Between a robot's drive wheel and its outer skin there is a gap that is open from above. Fingers and dropped screws must be kept out of it.

Requirements, with y from the robot's centreline and heights from the floor:
- It fits between two uprights whose facing sides are 175 mm apart. They are 20 mm wide, centred on y 262, and have a slot for M4 nuts down the middle. One of them ends at 122 mm; above it the end of a rail lies flush with its face and takes no nut.
- The wheel's outer face is at y 246; the skin's inside is at y 272.
- Its top is level with the frame at 142 mm.
- The wheel leaves sideways through this space, so the guard must come off with hand tools once the skin panel is off.
- Load: a finger push of 50 N.
- The same piece serves both sides of the robot: 120 a year.

A flat strip would have nothing to stand on, so I bend its ends down to make legs that lie against the uprights. It is 2 mm S235, laser-cut, bent twice and powder-coated.

The crown is 174.5 mm long and 22 mm wide. It spans y 249.5 to 271.5: half a millimetre from the skin and 3.5 mm from the wheel.

Two sizes need care. At 175 mm the guard would have no play between the uprights, and the powder adds 0.1 to 0.2 mm, so it would not go in: it is 174.5 mm over the legs before coating, +0/-0.5, and the screws draw the legs out to the uprights. And a 19 mm strip centred on the uprights would leave 6.5 mm beside the wheel and let an M3 screw through, whose head is 5.5 mm: the strip is 3 mm wider on the wheel's side only.

Each leg is 38 mm long with one 4.5 mm hole 30 mm below the top, on the upright's slot and so 9.5 mm from the edge at the skin. An M4 screw goes from between the legs into a nut in the upright's slot, so two screws free the guard.

A 50 N push in the middle gives 50 x 174.5/4 = 2,180 N mm. The crown's section modulus is 14.7 mm³, so it sees about 150 MPa even if the legs gave no support against turning. S235 yields at 235 MPa. The two ends are alike, so the guard, turned end for end, fits either side.

The part in CadQuery (millimetres):

```python
"""Wheel guard. It bridges the posts beside a drive wheel; built with its crown on z = 0 and its legs up."""

import cadquery as cq

CLEAR = {3: 3.4, 4: 4.5, 5: 5.5, 6: 6.6}
PROFILE = 20
CORNER_POST_X = 290
DOOR_POST_XS = (-95, 105)
GUARD_SPAN = CORNER_POST_X + DOOR_POST_XS[0] - PROFILE
GUARD_W, GUARD_LEG, GUARD_SCREW_DROP = 22, 38, 30
GUARD_PLAY, GUARD_SHIFT = 0.5, 1.5  # room for the powder coat; off the posts' middle toward the wheel, at -y
BRACKET_SHEET = 2

half = (GUARD_SPAN - GUARD_PLAY) / 2
inside = half - BRACKET_SHEET
bend = 2 * BRACKET_SHEET  # outer radius; the inner one is the sheet's thickness

guard = (
    cq.Workplane("XZ", origin=(0, -GUARD_SHIFT, 0))
    .moveTo(-half, GUARD_LEG)
    .lineTo(-half, bend)
    .tangentArcPoint((-half + bend, 0), relative=False)
    .lineTo(half - bend, 0)
    .tangentArcPoint((half, bend), relative=False)
    .lineTo(half, GUARD_LEG)
    .lineTo(inside, GUARD_LEG)
    .lineTo(inside, bend)
    .tangentArcPoint((half - bend, BRACKET_SHEET), relative=False)
    .lineTo(-half + bend, BRACKET_SHEET)
    .tangentArcPoint((-inside, bend), relative=False)
    .lineTo(-inside, GUARD_LEG)
    .close()
    .extrude(GUARD_W / 2, both=True)
)
screw_holes = (
    cq.Workplane("YZ", origin=(0, 0, GUARD_SCREW_DROP))
    .circle(CLEAR[4] / 2)
    .extrude(GUARD_SPAN / 2, both=True)
)

result = guard.cut(screw_holes)
```
